- Lower body of a small solar toy rover; it also forms the nose, with two pretend lamps. 100,000 a year.
- Datum: table level, mid-width; y toward the tail, z up.
- Two 2.0 mm axles at z 12: front at y -38, pushed in sideways; rear at y 7, lowered in with the gearbox. Wheel hubs start at x ±28.5.
- Gearbox body: x -15.2 to 3.2, y -35.1 to 18.1, underside at z 4. Its motor ends at x 18.2, y -25.2, and must not slide back.
- Magnet 10 x 3 mm at y -40.5, as low as possible, under a welded lid whose spigot reaches 2 mm down onto it.
- Top shell: meets at z 26.5, skirt's inner faces at x ±26.6, ceiling beside them at z 29.6. Four windowed straps at y 17 and -28, lower window edge at z 20.85. Two 2.5 mm pins at (±19, -44), down to z 25.1. Tongues close the bearings over the rear axle.
- Two 0.7 mm leads leave at the tail, clear of the axle.
- Up to 40 N on one wheel; dry use.

Everything inside except the front axle arrives from above, so this is an open tub. I mould it in ABS with 1.2 mm walls; it is tough, and it welds to a lid of the same plastic.

The front axle gets a closed bore of 2.15 mm. The rear one gets a slot that widens to 3.4 mm at the top, so axle and gearbox drop in together. Bosses reach x ±28.3 and leave each hub 0.2 mm. A slide on each side of the mould forms them, together with the four ramps for the straps.

The keel lies at z 2.8, which puts the gearbox on the inner floor at z 4. Low ribs guide it with 0.1 mm each side, and another stands 0.2 mm behind the motor. A ring on the floor takes the magnet.

Two posts have 2.75 mm seats for the shell's pins. The leads lie in two open slots 1.25 mm wide, which grip them side by side without threading.

The model, in CadQuery:

```python
"""Chassis."""

import math
import cadquery as cq

WALL = 1.4  # deck and what stands on it
THIN_WALL = 1.2  # chassis, gearbox and wheels
RIB = 1.0
DRAFT = 1
RIB_DRAFT = 0.5
LEAD_IN = 0.3
EDGE_R = 0.5
FIT = 0.15  # of small running fits, and behind each catch
KEEL_Z = 2.8
AXLE_Z = 12.0
SEAM_Z = 26.5
DECK_Z = 31.0
FLOOR_Z = KEEL_Z + THIN_WALL
LIP_Z = DECK_Z - WALL
DECK_HALF_W = 28.0
DECK_TAIL_Y = 20.4
SNAP_Y = (17.0, -28.0)
SNAP_Z, SNAP_H, SNAP_W, SNAP_BARB = 21.0, 2.5, 4.0, 0.55  # catch face, ramp height, width, depth of catch
DOWEL_AT = (19.0, -44.0)
DOWEL_SEAT_D = 2.75
HULL_HALF_W, STERN_Y = 26.5, 33.0  # the tail lies on the stern
HULL_OUTLINE = [(HULL_HALF_W, STERN_Y), (HULL_HALF_W, -48.7), (23.2, -52.5)]
KEEL_Y, KEEL_HALF_W, KEEL_SLOPE, KEEL_R = (-47.0, 17.0), 22.0, 50, 2.0  # the flat bottom and the slopes that rise from it
LEAD_CLIP_AT, LEAD_CLIP_Z = (21.5, -1.0), 21.0  # slotted rib that keeps the leads off the axle
LEAD_SLOT, LEAD_FUNNEL = (1.25, 2.8), 1.0  # in that rib and in the stern: open at the top, it grips the two leads side by side
BUMPER_OUTLINE, BUMPER_H = [(23.0, -50.0), (23.0, -55.0), (20.4, -57.9)], 4.0
NOSE_BLOCK, NOSE_BLOCK_Y, NOSE_BLOCK_H, NOSE_CORNER_R = (18.4, 4.2), -56.3, 2.4, 1.2
NOSE_CROWN, NOSE_CROWN_Y, NOSE_CROWN_Z = (16.2, 1.7), -55.15, 30.5
LAMP_PLATE, LAMP_PLATE_H = [(6.0, -57.6), (6.0, -58.5), (4.8, -59.2)], 2.0
LAMP_X, LAMP_D, LAMP_TIP_Y = 2.5, 3.6, -60.9
AXLE_BOSS_D, AXLE_BOSS_X = 5.2, 28.3
AXLE_SLOT_TOP_W = 3.4
POST_D, POST_TOP_Z, POST_SEAT_L = 4.8, 29.0, 5.0
GUIDE_RIB, GUIDE_RIB_Y, GUIDE_RIB_H = (1.1, 16.0), -6.0, 2.6  # each side of the gearbox
MOTOR_STOP_Z = 10.5  # rib behind the motor
MAGNET_H = 3.0
MAGNET_Y = -40.5
MAGNET_POCKET_D, MAGNET_RING_D = 10.3, 12.7
MAGNET_SPIGOT_H = 2.0
MAGNET_RING_H = MAGNET_H + MAGNET_SPIGOT_H
REAR_Y, FRONT_Y = 7.0, -38.0
AXLE_BORE = 2.15
GEAR_MODULE = 0.4
PINION_TEETH = 10
WHEEL_TEETH = 30
STAGES = 4
CENTRES = GEAR_MODULE * (PINION_TEETH + WHEEL_TEETH) / 2 + 0.05
BOX_X = -6.0
BOX_HALF_W = 9.2
MOTOR_AT = STAGES * CENTRES
MOTOR_Y = REAR_Y - MOTOR_AT
MOTOR_L = 15.0
MOTOR_BACK_X = BOX_X + BOX_HALF_W + MOTOR_L
SIDES = (1, -1)


def tan(degrees):
    return math.tan(math.radians(degrees))


def symmetric(half):
    """A whole outline from its right half, given from the top down."""
    return [*((-x, y) for x, y in half), *reversed(half)]


def patch(size, at=(0, 0)):
    """The corners of a rectangle."""
    return [(at[0] + i * size[0] / 2, at[1] + j * size[1] / 2) for i, j in ((1, 1), (-1, 1), (-1, -1), (1, -1))]


def rounded(size, corner):
    """A rectangle with rounded corners."""
    return cq.Sketch().rect(*size).vertices().fillet(corner)


def drafted(points, z, height, angle=DRAFT, inset=0.0):
    """Extrudes a level outline up or down, narrowing by the draft angle; a negative angle widens it."""
    if angle < 0:  # drawn from its wide end
        inset += abs(height) * tan(angle)
        z, height, angle = z + height, -height, -angle
    outline = cq.Workplane("XY", origin=(0, 0, z)).polyline(points).close()
    if inset:
        outline = outline.offset2D(-inset, "intersection")
    return outline.extrude(height, taper=angle)


def post(points, tip_d, foot_z, tip_z, angle=RIB_DRAFT, plane="XY"):
    """A round boss or cored hole that narrows from its foot to its tip, at each point."""
    height = abs(tip_z - foot_z)
    cone = cq.Solid.makeCone(
        tip_d / 2 + height * tan(angle), tip_d / 2, height, cq.Vector(0, 0, foot_z), cq.Vector(0, 0, tip_z - foot_z)
    )
    return cq.Workplane(plane).pushPoints(points).eachpoint(lambda loc: cone.moved(loc), True)


def hull(inset=0.0):
    """The boat-shaped body of the chassis; with an inset, the room inside it."""
    keel_z, toe, run = KEEL_Z + inset, inset * tan(KEEL_SLOPE / 2), SEAM_Z / tan(KEEL_SLOPE)
    front_y, rear_y, keel_x, top_z = KEEL_Y[0] + toe, KEEL_Y[1] - toe, KEEL_HALF_W - toe, keel_z + SEAM_Z
    lengthwise = (
        cq.Workplane("YZ")
        .polyline([(front_y - run, top_z), (front_y, keel_z), (rear_y, keel_z), (rear_y + run, top_z)])
        .close()
        .extrude(DECK_HALF_W, both=True)
    )
    crosswise = (
        cq.Workplane("XZ")
        .polyline(symmetric([(keel_x + run, top_z), (keel_x, keel_z)]))
        .close()
        .extrude(-LAMP_TIP_Y, both=True)
    )
    return (
        drafted(symmetric(HULL_OUTLINE), SEAM_Z, keel_z - SEAM_Z, inset=inset)
        .intersect(lengthwise)
        .intersect(crosswise)
        .edges()
        .filter(lambda edge: edge.BoundingBox().zmax < SEAM_Z - 1)
        .fillet(KEEL_R - inset)
    )


def nose_pocket():
    """Cores the nose block from below."""
    size = (NOSE_BLOCK[0] - 2 * THIN_WALL, NOSE_BLOCK[1] - 2 * THIN_WALL)
    return drafted(patch(size, (0, NOSE_BLOCK_Y)), SEAM_Z - BUMPER_H, BUMPER_H + NOSE_BLOCK_H - LEAD_IN)


def bumper():
    """The ledge at the nose, with its block and two lamps."""
    room = [(BUMPER_OUTLINE[0][0], 0), *BUMPER_OUTLINE[1:]]
    ledge = drafted(symmetric(BUMPER_OUTLINE), SEAM_Z, -BUMPER_H).cut(
        drafted(symmetric(room), SEAM_Z - THIN_WALL, -BUMPER_H, -DRAFT, inset=THIN_WALL)
    )
    for height in (-BUMPER_H, NOSE_BLOCK_H):
        ledge = ledge.union(
            cq.Workplane("XY", origin=(0, NOSE_BLOCK_Y, SEAM_Z))
            .placeSketch(rounded(NOSE_BLOCK, NOSE_CORNER_R))
            .extrude(height, taper=DRAFT)
        )
    narrowing = NOSE_BLOCK_H * tan(DRAFT)
    shoulder_z = SEAM_Z + NOSE_BLOCK_H
    shoulder = rounded((NOSE_BLOCK[0] - 2 * narrowing, NOSE_BLOCK[1] - 2 * narrowing), NOSE_CORNER_R - narrowing)
    crown = rounded(NOSE_CROWN, EDGE_R).moved(
        cq.Location(cq.Vector(0, NOSE_CROWN_Y - NOSE_BLOCK_Y, NOSE_CROWN_Z - shoulder_z))
    )
    ledge = ledge.union(
        cq.Workplane("XY", origin=(0, NOSE_BLOCK_Y, shoulder_z)).placeSketch(shoulder, crown).loft(ruled=True)
    )
    for way in SIDES:
        ledge = ledge.union(drafted(symmetric(LAMP_PLATE), SEAM_Z, way * LAMP_PLATE_H))
    for side in SIDES:
        lamp = (
            cq.Workplane("XZ", origin=(side * LAMP_X, LAMP_PLATE[0][1], SEAM_Z))
            .circle(LAMP_D / 2)
            .extrude(LAMP_PLATE[0][1] - LAMP_TIP_Y)
            .faces("<Y")
            .edges()
            .fillet(LAMP_D / 3)
        )
        ledge = ledge.union(lamp)
    return ledge.cut(nose_pocket())


def chassis_side():
    """All that stands on the right wall of the chassis; the left wall has its mirror image"""
    wall_x, catch_x = HULL_HALF_W - 0.7, DECK_HALF_W - WALL + SNAP_BARB + 0.1
    side = cq.Workplane("XY")
    # ramps that the deck's straps snap over
    ramp = [(wall_x, SNAP_Z), (catch_x, SNAP_Z), (catch_x, SNAP_Z + 0.5), (HULL_HALF_W - 0.1, SNAP_Z + SNAP_H), (wall_x, SNAP_Z + SNAP_H)]
    for y in SNAP_Y:
        side = side.union(cq.Workplane("XZ", origin=(0, y, 0)).polyline(ramp).close().extrude(SNAP_W / 2, both=True))
    # axle bosses: the wheel hubs run against them, and the deck completes the rear one
    side = side.union(post([(REAR_Y, AXLE_Z), (FRONT_Y, AXLE_Z)], AXLE_BOSS_D, wall_x, AXLE_BOSS_X, DRAFT, "YZ"))
    return side.cut(
        cq.Workplane("XY", origin=(AXLE_BOSS_X, REAR_Y, AXLE_Z))
        .box(2 * AXLE_BOSS_D, 2 * AXLE_BOSS_D, AXLE_BOSS_D, centered=(True, True, False))
    )


def lead_slot(at, top_z):
    """A slot with a funnel mouth, to cut down into a cross wall so that the leads are laid in from above."""
    half_w, depth = LEAD_SLOT[0] / 2, LEAD_SLOT[1]
    section = symmetric([(half_w + LEAD_FUNNEL, 0), (half_w + depth * tan(RIB_DRAFT), -LEAD_FUNNEL), (half_w, -depth)])
    return cq.Workplane("XZ", origin=(*at, top_z)).polyline(section).close().extrude(THIN_WALL, both=True)


def make_chassis():
    inner_x = HULL_HALF_W - 0.8
    dowels = [(side * DOWEL_AT[0], DOWEL_AT[1]) for side in SIDES]
    # magnet pocket
    magnet = [(0, MAGNET_Y)]
    fittings = post(magnet, MAGNET_RING_D, FLOOR_Z, FLOOR_Z + MAGNET_RING_H, DRAFT).cut(
        post(magnet, MAGNET_POCKET_D - 0.1, FLOOR_Z + MAGNET_RING_H, FLOOR_Z, DRAFT)
    )
    fittings = fittings.union(post(dowels, POST_D, KEEL_Z + 0.5, SEAM_Z))
    # guides for the gearbox, the stop behind the motor and the clip for the leads
    for side in SIDES:
        guide_x = BOX_X + side * (BOX_HALF_W + 0.1 + GUIDE_RIB[0] / 2)
        fittings = fittings.union(drafted(patch(GUIDE_RIB, (guide_x, GUIDE_RIB_Y)), FLOOR_Z, GUIDE_RIB_H))
    for start_x, y, top_z in ((MOTOR_BACK_X + FIT, MOTOR_Y, MOTOR_STOP_Z), (LEAD_CLIP_AT[0] - 3.0, LEAD_CLIP_AT[1], LEAD_CLIP_Z)):
        size = (inner_x - start_x, RIB + 2 * (top_z - FLOOR_Z) * tan(RIB_DRAFT))
        fittings = fittings.union(drafted(patch(size, ((inner_x + start_x) / 2, y)), FLOOR_Z, top_z - FLOOR_Z, RIB_DRAFT))
    fittings = fittings.intersect(hull(THIN_WALL / 2))

    chassis = hull().union(bumper()).cut(hull(THIN_WALL))
    # lip inside the deck's skirt
    lip = drafted(symmetric([(HULL_HALF_W, DECK_TAIL_Y), *HULL_OUTLINE[1:]]), SEAM_Z, LIP_Z - SEAM_Z).cut(
        drafted(symmetric(HULL_OUTLINE), SEAM_Z, LIP_Z - SEAM_Z, -DRAFT, inset=THIN_WALL)
    )
    right = chassis_side()
    chassis = chassis.union(lip).union(fittings).union(right).union(right.mirror("YZ"))
    seat_z = POST_TOP_Z - POST_SEAT_L
    chassis = (
        chassis.union(post(dowels, POST_D - 2 * (POST_TOP_Z - SEAM_Z) * tan(RIB_DRAFT), SEAM_Z, POST_TOP_Z))
        .cut(cq.Workplane("XY", origin=(0, 0, seat_z)).pushPoints(dowels).circle(DOWEL_SEAT_D / 2).extrude(POST_SEAT_L))
        .cut(post(dowels, DOWEL_SEAT_D, POST_TOP_Z, POST_TOP_Z - LEAD_IN, 30))
        .cut(post(dowels, DOWEL_SEAT_D, KEEL_Z, seat_z))
    )
    # a bore for the front axle, a slot for the rear one
    bores = (
        cq.Workplane("YZ")
        .pushPoints([(FRONT_Y, AXLE_Z), (REAR_Y, AXLE_Z)])
        .circle(AXLE_BORE / 2)
        .extrude(AXLE_BOSS_X, both=True)
    )
    slot = (
        cq.Workplane("YZ", origin=(0, REAR_Y, AXLE_Z))
        .polyline(symmetric([(AXLE_SLOT_TOP_W / 2, LIP_Z - AXLE_Z), (AXLE_BORE / 2, 0)]))
        .close()
        .extrude(AXLE_BOSS_X, both=True)
    )
    chassis = chassis.cut(bores.union(slot))
    for side in SIDES:
        chassis = chassis.cut(
            post([(FRONT_Y, AXLE_Z)], AXLE_BORE, side * AXLE_BOSS_X, side * (AXLE_BOSS_X - LEAD_IN), 30, "YZ")
        )
    return chassis.cut(lead_slot(LEAD_CLIP_AT, LEAD_CLIP_Z)).cut(lead_slot((0, STERN_Y - THIN_WALL / 2), SEAM_Z))


result = make_chassis()
```
